In a robot's wrist head, a short upright shaft takes drive from a bevel gear and turns the tool flange's ring gear. Heights are from the ring gear's lower face.

- Ring gear: module 0.8, 73 teeth, profile shift −0.3, 11 wide, its axis 36 away.
- Needle bearing without inner ring, for a 16 shaft, from 21 to 33.
- Ball bearing, 10 bore, from 57 to 63.
- Bevel wheel: 9 bore with a flat 0.6 deep, from 63 to 74.5, held by a washer and an M4 screw.
- Peak torque at the ring gear is 33 N m, which loads the teeth with 1,200 N; the shaft runs at up to 970 rpm.
- Low backlash matters: it shows at the welding wire.
- Greased, closed room. One per robot, 200 robots a year.

Centre distance and ring gear leave 2 × 36 / 0.8 − 73 = 17 teeth. A shift of +0.3 thickens them and cancels the ring's −0.3, so the distance stays 36.

Teeth and shaft are one piece, since a 16 mm pinion has hardly any room for a bore. The needles run directly on the shaft, so it is 16MnCr5, turned, hobbed, case-hardened and ground. Journals, gear seat and flanks are ground in one holding, which keeps the mesh even round a turn. That holding is between centres, since with all of these ground only the ends are left to hold the shaft by, and plain ends would give no hold. So its lower end has a 2.5 × 5.3 centre hole, and the mouth of the M4 thread a 60° countersink 6 wide. The countersink leaves 0.9 of the end face beside the flat, and 7.3 of the thread's 9.

The teeth hang below the bearings. The needle bearing takes 1,200 × 54.5 / 33 = 2.0 kN. Between teeth and bearing is a neck of 12, just under the root circle, where the hob runs out. Where the 1.5 rounding of its upper corner begins, it bends at 1,200 × 14 / 170 = 99 MPa.

The top steps down to 10 for the ball bearing and to 9.02 for a press fit in the bevel wheel, with a matching flat and an M4 thread.

CAD program (build123d, mm):

```python
"""J6 pinion shaft, for the robot's sixth axis. z runs up along the shaft; the ring gear's lower face, the brief's zero, lies at z = -83."""

import math
from collections import namedtuple
from build123d import *

LEAD_IN = 0.5  # chamfer of seats and turned edges
J6_MODULE = 0.8
J6_PINION_TEETH = 17
J6_SHIFT = 0.3  # profile shift: plus on the pinion, minus on the ring gear
J6_BACKLASH = 0.02
SMALL_BEARING = (10, 22, 6)  # sealed ball bearing 6900
NEEDLE_BEARING = (16, 22, 12)  # drawn cup HK1612
J6_MESH = (-83, -72)
NEEDLE_FOOT = -62
UPRIGHT_BEARING = -26
DRILL_POINT = 140
Flat = namedtuple("Flat", "up level outline stock")  # an open face, milled over the rectangle or disc `outline`
Pocket = namedtuple("Pocket", "up level outline depth")  # a recess inside the corners (u, v, radius)
Bore = namedtuple("Bore", "up level spot d depth cored lead", defaults=(0, LEAD_IN))  # cored: its size before milling
Drilled = namedtuple("Drilled", "up level spots d depth cbore sunk reamed tip", defaults=(0, 0, False, DRILL_POINT))  # cbore, sunk: its counterbore
Tapped = namedtuple("Tapped", "up level spots d thread through", defaults=(False,))
Spotfaced = namedtuple("Spotfaced", "up level spots d depth")  # flat seats for washers, in a cast face
Mouth = namedtuple("Mouth", "up level spot d depth angle")  # the long lead-in of a bore that an O-ring is pushed into, or the cone of a centre
Disc = namedtuple("Disc", "spot d")
Slanted = namedtuple("Slanted", "place hole")  # holes given in the frame of a face that looks along no axis
Turned = namedtuple("Turned", "outside inside", defaults=((),))  # steps (diameter, from, to) along z
WAYS = {s + a: Vector(*(int(s + "1") * (a == b) for b in "XYZ")) for s in "+-" for a in "XYZ"}
PITCH = {3: 0.5, 4: 0.7, 5: 0.8, 6: 1, 8: 1.25, 10: 1.5, 12: 1.75, 14: 2, 16: 2}  # ISO 261, coarse
TAP_DRILL = {3: 2.5, 4: 3.3, 5: 4.2, 6: 5, 8: 6.8, 10: 8.5, 12: 10.2, 14: 12, 16: 14}


def point(up, level, spot=(0, 0)):
    k = "XYZ".index(up[1])
    return Vector(*spot[:k], level, *spot[k:2])


def on(up, level, spot=(0, 0)):
    """The plane of a face, its normal pointing out of the metal."""
    return Plane(point(up, level, spot), x_dir=(0, 1, 0) if up[1] == "X" else (1, 0, 0), z_dir=WAYS[up])


def block(u0, u1, v0, v1, radius=0):
    return [(u0, v0, radius), (u1, v0, radius), (u1, v1, radius), (u0, v1, radius)]


def contour(corners, up="+Z", level=0):
    """A closed wire through corners (u, v, radius), on a face."""
    if isinstance(corners, Wire):
        return corners
    if isinstance(corners, Disc):
        return Wire.make_circle(corners.d / 2, on(up, level, corners.spot))
    spots, bends = [point(up, level, c) for c in corners], []
    for k, corner in enumerate(corners):
        here, radius = spots[k], corner[2] if len(corner) > 2 else 0
        a, b = (spots[k - 1] - here).normalized(), (spots[(k + 1) % len(spots)] - here).normalized()
        half = math.radians(a.get_angle(b)) / 2
        run, rise = radius / math.tan(half), radius / math.sin(half) - radius
        bends.append((here + a * run, here + (a + b).normalized() * rise, here + b * run) if radius else (here,))
    edges = []
    for bend, after in zip(bends, bends[1:] + bends[:1]):
        edges += [Edge.make_three_point_arc(*bend)] if len(bend) > 1 else []
        edges += [Edge.make_line(bend[-1], after[0])] if (bend[-1] - after[0]).length > 1e-4 else []
    return Wire(edges)


def prism(corners, axis, start, end):
    return Solid.extrude(Face(contour(corners, "+" + axis, start)), WAYS["+" + axis] * (end - start))


def rod(d, axis, start, end, spot=(0, 0)):
    return Solid.make_cylinder(d / 2, abs(end - start), on("+" + axis, min(start, end), spot))


def lathed(profile, axis="Z", spot=(0, 0)):
    """The half section (radius, length, corner radius), revolved about an axis."""
    return on("+" + axis, 0, spot) * Solid.revolve(Face(contour(profile, "+Y")), 360, Axis.Z)


def drill_depth(hole):
    """How deep the full diameter is drilled."""
    if isinstance(hole, Tapped):
        return hole.thread + (0.5 if hole.through else 3 * PITCH[hole.d])
    return hole.depth + hole.reamed


def removed(f):
    """The metal that a feature takes away."""
    if isinstance(f, Slanted):
        return [f.place * shape for shape in removed(f.hole)]
    sense = int(f.up[0] + "1")
    if isinstance(f, Flat):
        return [prism(f.outline, f.up[1], f.level, f.level + sense * (f.stock + 1))]
    if isinstance(f, Pocket):
        return [prism(f.outline, f.up[1], f.level - sense * f.depth, f.level + sense * 0.5)]
    if isinstance(f, Bore):
        mouth = [(f.d / 2, -f.lead), (f.d / 2 + f.lead, 0), (f.d / 2 + f.lead, 0.01)] if f.lead else [(f.d / 2, 0.01)]
        return [on(f.up, f.level, f.spot) * lathed([(0, -f.depth), (f.d / 2, -f.depth), *mouth, (0, 0.01)])]
    if isinstance(f, Mouth):
        rim = f.d / 2 + (f.depth + 1) * math.tan(math.radians(f.angle))
        return [on(f.up, f.level, f.spot) * lathed([(0, -f.depth), (f.d / 2, -f.depth), (rim, 1), (0, 1)])]
    if isinstance(f, Spotfaced):
        return [rod(f.d, f.up[1], f.level - sense * f.depth, f.level + sense, spot) for spot in f.spots]
    r, deep = (TAP_DRILL[f.d] if isinstance(f, Tapped) else f.d) / 2, drill_depth(f)
    side = [(0, -deep - r / math.tan(math.radians((f.tip if isinstance(f, Drilled) else DRILL_POINT) / 2))), (r, -deep)]
    if isinstance(f, Tapped):
        side += [(r, -f.thread - 0.1 * f.through), (f.d / 2, -f.thread - 0.1 * f.through), (f.d / 2, 0.01)]
    else:
        side += [(r, -f.sunk), (f.cbore / 2, -f.sunk), (f.cbore / 2, 0.01)] if f.cbore else [(r, 0.01)]
    shape = lathed([*side, (0, 0.01)])
    return [on(f.up, f.level, s) * shape for s in f.spots]


def machine(features):
    """Cuts faces, seats and holes from the part that is being built."""
    for f in features:
        add(removed(f), mode=Mode.SUBTRACT, clean=False)


def half_section(piece):
    """(radius, z) round a turned piece, up the outside and down the inside, with every outer corner chamfered."""
    inside = piece.inside or [(0, piece.outside[0][1], piece.outside[-1][2])]
    corners = [Vector(d / 2, z) for d, *ends in piece.outside for z in ends] + [Vector(d / 2, z) for d, *ends in inside for z in ends][::-1]
    section = []
    for k, here in enumerate(corners):
        a, b = corners[k - 1] - here, corners[(k + 1) % len(corners)] - here
        size = min(LEAD_IN, 0.3 * a.length, 0.3 * b.length)
        section += [here + a.normalized() * size, here + b.normalized() * size] if here.X and b.cross(a).Z > 0 else [here]
    return [(p.X, p.Y) for p in section]


def turned(piece):
    """Revolves a turned piece into the part that is being built."""
    with BuildSketch(Plane.XZ) as section:
        Polygon(*half_section(piece), align=None)
    revolve(section.sketch, Axis.Z)


def tooth_gaps(module, count, backlash, shift):
    """All that a hob takes from a blank: involute flanks at 20 degrees, and the root fillet that its tip leaves."""
    angle, pitch, tip_round = math.radians(20), module * count / 2, 0.25 * module
    base, half = pitch * math.cos(angle), (module * math.pi + backlash) / 4 - shift * module * math.tan(angle)
    sunk = (1.25 - shift) * module - tip_round
    aside = half - sunk * math.tan(angle) - tip_round / math.cos(angle)
    flank = []
    for lean in (90, 65, 45, 32):
        t = math.radians(lean)
        along, down = sunk / math.tan(t) + tip_round * math.cos(t), sunk + tip_round * math.sin(t)
        flank.append((math.hypot(pitch - down, along), math.atan2(along, pitch - down) + (aside - sunk / math.tan(t)) / pitch))
    start, tip = max(base + 0.03 * module, flank[-1][0] + 0.3 * module), pitch + (1.2 + shift) * module
    for k in range(5):
        r = start + (tip - start) * k / 4
        roll = math.acos(base / r)
        flank.append((r, half / pitch + math.tan(roll) - roll - math.tan(angle) + angle))
    left, right = ([Vector(r * math.cos(t), side * r * math.sin(t)) for r, t in flank] for side in (1, -1))
    gap = Face(Wire([Edge.make_spline(left), Edge.make_line(left[-1], right[-1]), Edge.make_spline(right), Edge.make_line(right[0], left[0])]))
    return [Rot(0, 0, 360 * k / count) * gap for k in range(count)]


def hobbed(module, count, backlash, start, end, shift=0):
    extrude([Pos(0, 0, start) * gap for gap in tooth_gaps(module, count, backlash, shift)], end - start, dir=(0, 0, 1), mode=Mode.SUBTRACT)


CHAMBER_FLOOR = UPRIGHT_BEARING + SMALL_BEARING[2]
BEVEL_WHEEL_BORE = 9
BEVEL_FLAT = 0.6
BEVEL_TIGHT = 0.02
BEVEL_WHEEL_TOP = -8.5
PINION_TOP, JOURNAL_TOP = J6_MESH[1] + 0.5, UPRIGHT_BEARING - 3
UPRIGHT_SHAFT = Turned([(J6_MODULE * (J6_PINION_TEETH + 2 + 2 * J6_SHIFT), J6_MESH[0], NEEDLE_FOOT - 4), (NEEDLE_BEARING[0], NEEDLE_FOOT - 4, JOURNAL_TOP), (12.6, JOURNAL_TOP, UPRIGHT_BEARING),
                        (SMALL_BEARING[0], UPRIGHT_BEARING, CHAMBER_FLOOR - 0.5), (BEVEL_WHEEL_BORE + BEVEL_TIGHT, CHAMBER_FLOOR - 0.5, BEVEL_WHEEL_TOP - 0.5)])
UPRIGHT_NECK = (12, PINION_TOP, NEEDLE_FOOT, 1.5)  # the hob runs out in it: diameter, ends, radius of its corners
PINION_TEETH_ENDS = (J6_MESH[0], PINION_TOP + 1)
UPRIGHT_CUTS = [Flat("+X", BEVEL_WHEEL_BORE / 2 - BEVEL_FLAT, block(-10, 10, CHAMBER_FLOOR - 0.5, BEVEL_WHEEL_TOP + 3), 1), Tapped("+Z", BEVEL_WHEEL_TOP - 0.5, [(0, 0)], 4, 9)]
# The shaft is ground between 60 degree centres: a 2.5 x 5.3 hole in its lower end, and a countersink 6 wide in the thread's mouth
GRINDING_CENTRES = [Drilled("-Z", J6_MESH[0], [(0, 0)], 2.5, 4.8, tip=120), Mouth("-Z", J6_MESH[0], (0, 0), 2.5, 2.42, 30), Mouth("+Z", BEVEL_WHEEL_TOP - 0.5, (0, 0), 4, 1.73, 30)]

floor, start, end, radius = UPRIGHT_NECK
with BuildPart() as shaft:
    turned(UPRIGHT_SHAFT)
    add(lathed([(floor / 2, start, radius), (floor, start), (floor, end), (floor / 2, end, radius)]), mode=Mode.SUBTRACT)
    hobbed(J6_MODULE, J6_PINION_TEETH, J6_BACKLASH, *PINION_TEETH_ENDS, J6_SHIFT)
    machine(UPRIGHT_CUTS + GRINDING_CENTRES)

result = shaft.part
```
